Design the rotor of a small waterjet pump that moves 11.6 l/s of sea water, sand included, at 7,500 rpm, turning anticlockwise seen from astern, on a motor good for 1.1 N m lasting and 1.7 N m peak. It runs in a bore of about 30.4 mm radius on a 9 mm shaft; from the shaft's shoulder, where an M6 thread begins and runs 14 mm aft, a cross pin of 3 × 14 mm lies 13.5 mm forward, and a fixed bearing nose starts 12.8 mm aft. An M6 washer 12 mm across and 1.6 mm thick and an ISO 7040 locknut up to 8 mm high hold it. The fixed hub behind is 20 mm across. One craft uses one of this hand, so 1,000 a year.

Sand and a tip speed of 23 m/s ask for metal, and sea water for stainless 316. Milling twisted blades 1,000 times a year is slow, so it is investment cast and only the bore, seat and tip need accuracy. Three blades wrap 104 degrees each, 312 in all. They don't overlap, and the wax die can open along the axis.

The blades follow a left-hand helix, which drives water aft when turning anticlockwise from astern. Pitch grows from 38 to 55 mm along the blade, so the water is picked up gently. The tip radius of 29.9 mm leaves 0.5 mm to the bore.

The hub is 20 mm across to meet the fixed one. A slot in its front face takes the cross pin and closes over the pin's ends, so it can't wander. A 2 mm web is clamped against the shaft's shoulder, and the nut sits in a 15.5 mm recess, 10 mm deep. With its washer the nut stacks up to 9.6 mm, so it lies 0.4 mm below the hub's end and 1.2 mm from the bearing nose. A 3 mm web would leave a recess of only 9 mm: the nut would stand 0.6 mm proud and turn only 0.2 mm from the nose. The web can be this thin because nut and thrust both press it onto the shoulder. The hub ends 0.8 mm short of the bearing nose.

The model, in FreeCAD:

```python
"""Left hand impeller. z runs aft along the shaft, whose shoulder lies at z = 227.5."""

import math
import FreeCAD as App
import Part
from FreeCAD import Vector

SHAFT_D = 9
PIN_D = 3
PIN_L = 14
IMPELLER_Z, IMPELLER_R, HUB_R, HUB_L, HUB_SEAT, HUB_WEB, NUT_ROOM_D = 212, 29.9, 10, 27.5, 17.5, 2, 15.5   # behind the web, 10 deep for washer and nut of 9.6
BLADES, BLADE_WRAP, BLADE_FROM, BLADE_RISE, BLADE_CAMBER, BLADE_T = 3, 104, 4.5, 11, 2.5, (1.5, 2.8)   # 1.0 N m, 11.6 l/s and 103 N at 7500 rpm
PIN_Z = IMPELLER_Z + 2
SEAT_END = IMPELLER_Z + HUB_SEAT


def sin(degrees):
    return math.sin(math.radians(degrees))


def cos(degrees):
    return math.cos(math.radians(degrees))


def polar(radius, degrees):
    return radius * cos(degrees), radius * sin(degrees)


def half_section(*points):
    """The face of a round piece from points (radius, z), to revolve about Z."""
    corners = [Vector(r, 0, z) for r, z in points]
    return Part.Face(Part.makePolygon(corners + corners[:1]))


THREAD_FROM = SEAT_END - HUB_WEB


def blade_z(t):
    """The blade's middle line, from its leading edge (0) to its trailing edge (1); the pitch grows from 38 to 55."""
    return IMPELLER_Z + BLADE_FROM + BLADE_RISE * t + BLADE_CAMBER * t * t


BLADE_STATIONS = [k / 10 for k in range(11)]


def impeller_casting(hand, tip_r):
    sections = []
    for t in BLADE_STATIONS:
        thick = BLADE_T[0] + (BLADE_T[1] - BLADE_T[0]) * sin(180 * t)
        outline = [(HUB_R - 1, -0.7 * thick), (tip_r, -thick / 2), (tip_r, thick / 2), (HUB_R - 1, 0.7 * thick)]
        corners = [Vector(*polar(r, hand * BLADE_WRAP * t), blade_z(t) + z) for r, z in outline]
        sections.append(Part.makePolygon(corners + corners[:1]))
    blade = Part.makeLoft(sections, True, False, False, 8)

    hub = Part.makeCylinder(HUB_R, HUB_L, Vector(0, 0, IMPELLER_Z))
    hub.rotate(Vector(0, 0, 0), Vector(0, 0, 1), -hand * 8)
    hub = hub.makeChamfer(1, [e for e in hub.Edges if e.BoundBox.ZMax < IMPELLER_Z + 0.01])

    blades = [blade.rotated(Vector(0, 0, 0), Vector(0, 0, 1), k * 360 / BLADES) for k in range(BLADES)]
    impeller = hub.multiFuse(blades).removeSplitter()

    length, width = PIN_L + 1, PIN_D + 0.3
    pin_slot = Part.makeBox(length, width, PIN_Z + PIN_D / 2 + 0.5 - IMPELLER_Z,
                            Vector(-length / 2, -width / 2, IMPELLER_Z))
    return impeller.cut(pin_slot)


BORE_R, STUD_HOLE_D = SHAFT_D / 2 + 0.02, 6.6
IMPELLER_BORE = [(BORE_R + 0.4, IMPELLER_Z), (BORE_R, IMPELLER_Z + 0.4), (BORE_R, THREAD_FROM), (STUD_HOLE_D / 2, THREAD_FROM)]
hand = -1

casting = impeller_casting(hand, IMPELLER_R)
bore = half_section((0, IMPELLER_Z), *IMPELLER_BORE, (STUD_HOLE_D / 2, SEAT_END), (0, SEAT_END)).revolve(
    Vector(0, 0, 0), Vector(0, 0, 1), 360)
nut_room = Part.makeCylinder(NUT_ROOM_D / 2, HUB_L, Vector(0, 0, SEAT_END))
wheel = casting.cut(bore).cut(nut_room)

result = wheel
Part.show(result)
```
